- Takes the first rubs and knocks when a powered rescue board noses against a quay, a boat or rocks. With its casualty the board weighs 108 kg and moves at about 2 m/s.
- Sits under an overhang at the tip of the plastic bow. Datum: the bow's tip, in the middle plane, on the overhang's flat underside.
- Bow in plan: 90 mm to each side at 20 mm aft of the tip, 184 mm at 80 mm aft. Its face above the overhang is upright, and the edge between the two is rounded by 4 mm.
- A wall closes the overhang 39 mm aft of the tip, with a 5 mm radius in the corner.
- Three M5 threads, 10 mm deep, look down from the overhang: one 18 mm aft in the middle, two 22 mm aft and 45 mm to each side.
- Free below. Sun, salt water and sand.
- 500 a year.

The part has to meet the quay before the hull's skin does, and stay on three screws. EPDM stands sun and salt water. It is pressed from a weighed charge in a mould that parts at the flat top, so the sides taper by 4°.

The front follows the bow and stands 2 mm proud at the top, fading to 0.3 mm at the bottom, 24 mm lower. That saves the skin from scuffs; it does not absorb a full-speed impact. The piece is 184 mm wide and 36 mm deep in the middle. Its straight back stays 5 mm off the wall, clear of the corner's radius.

Rubber creeps under a screw head. So each hole grips a steel spacer 7 mm long in a web 8 mm thick: the screw tightens on steel, and a washer under its head, 10 mm across, squeezes the rubber by 1 mm. The heads lie 13 mm up inside their holes, where nothing scrapes them.

The model, in build123d:

```python
"""Bumper. X runs forward and Z up; the brief's datum, the bow's tip on the overhang's underside, lies at X = 990, Z = 180."""

import math
from build123d import *

UP = (Align.CENTER, Align.CENTER, Align.MIN)
DOWN = (Align.CENTER, Align.CENTER, Align.MAX)
BEAM = 370  # half the board's width
NOSE = 990
BOW_LINE = [(330, BEAM), (520, 361), (680, 327), (810, 267), (910, 184), (970, 90), (NOSE, 0)]
BUMPER_X = 951
BUMPER_TOP = 180
BUMPER_H = 24
BUMPER_SCREWS, BUMPER_WEB, BUMPER_PROUD, BUMPER_END = [(972, 0), (968, 45), (968, -45)], 8, 2, 92
BUMPER_SLEEVE = (5.3, 7, 7)  # takes the screw's pull: bore, outside and length


def outline(corners, grow=0):
    """A face through corners (u, v, radius), grown all round; a radius of 0 leaves the corner sharp."""
    points = [Vector(u, v) for u, v, _ in corners]
    hand = math.copysign(1, sum(a.cross(b).Z for a, b in zip(points, points[1:] + points[:1])))
    turns = []
    for k, (point, (_, _, radius)) in enumerate(zip(points, corners)):
        a, b = (point - points[k - 1]).normalized(), (points[(k + 1) % len(points)] - point).normalized()
        half = math.atan2(a.cross(b).Z, a.dot(b)) / 2
        point += Vector((a + b).Y, -(a + b).X).normalized() * hand * grow / math.cos(half)
        radius = max(radius + grow * hand * math.copysign(1, half), 0) if radius else 0
        lead = radius * abs(math.tan(half))
        turns.append((point - a * lead, point + (b - a).normalized() * radius * (1 / math.cos(half) - 1), point + b * lead))
    edges = []
    for k, (start, middle, end) in enumerate(turns):
        edges.append(Edge.make_line(turns[k - 1][2], start))
        if (end - start).length > 1e-6:
            edges.append(Edge.make_three_point_arc(start, middle, end))
    face = Face(Wire(edges))
    return face if hand > 0 else -face


def rectangle(x, y, length, width, radius):
    return [(x + a * length / 2, y + b * width / 2, radius) for a, b in ((-1, -1), (1, -1), (1, 1), (-1, 1))]


def between(x0, x1, y0, y1, radius):
    return rectangle((x0 + x1) / 2, (y0 + y1) / 2, x1 - x0, y1 - y0, radius)


def level(z):
    return Plane.XY.offset(z)


def bow_outline(inset):
    """The board's front in plan, run on aft to X = -100; a negative inset grows it."""
    ends = [Vector(1, 0), Vector(-1, 0)]
    bow = Edge.make_spline([Vector(p) for p in BOW_LINE + [(x, -y) for x, y in BOW_LINE[-2::-1]]], ends)
    x, y = BOW_LINE[0][0], BEAM - inset
    with BuildSketch() as plan:
        with BuildLine():
            add(Edge.make_spline([bow @ (k / 24) + (bow % (k / 24)).rotate(Axis.Z, -90) * inset for k in range(25)], ends))
            Polyline((x, y), (-100, y), (-100, -y), (x, -y))
        make_face()
    return plan.sketch


with BuildPart() as bumper:
    with BuildSketch(level(BUMPER_TOP)):
        add(bow_outline(-BUMPER_PROUD))
        add(outline(between(BUMPER_X + 5, NOSE + 50, -BUMPER_END, BUMPER_END, 0)), mode=Mode.INTERSECT)
        fillet(vertices(), 3)
    extrude(amount=-BUMPER_H, taper=4)
    fillet(bumper.edges().group_by(Axis.Z)[0], 1)
    with Locations(*[(x, y, BUMPER_TOP - BUMPER_WEB) for x, y in BUMPER_SCREWS]):
        Cone(7, 6, BUMPER_H, align=DOWN, mode=Mode.SUBTRACT)
        Cone(BUMPER_SLEEVE[1] / 2 - 0.08, BUMPER_SLEEVE[1] / 2 - 0.22, BUMPER_WEB, align=UP, mode=Mode.SUBTRACT)  # grips its sleeve

result = bumper.part
```
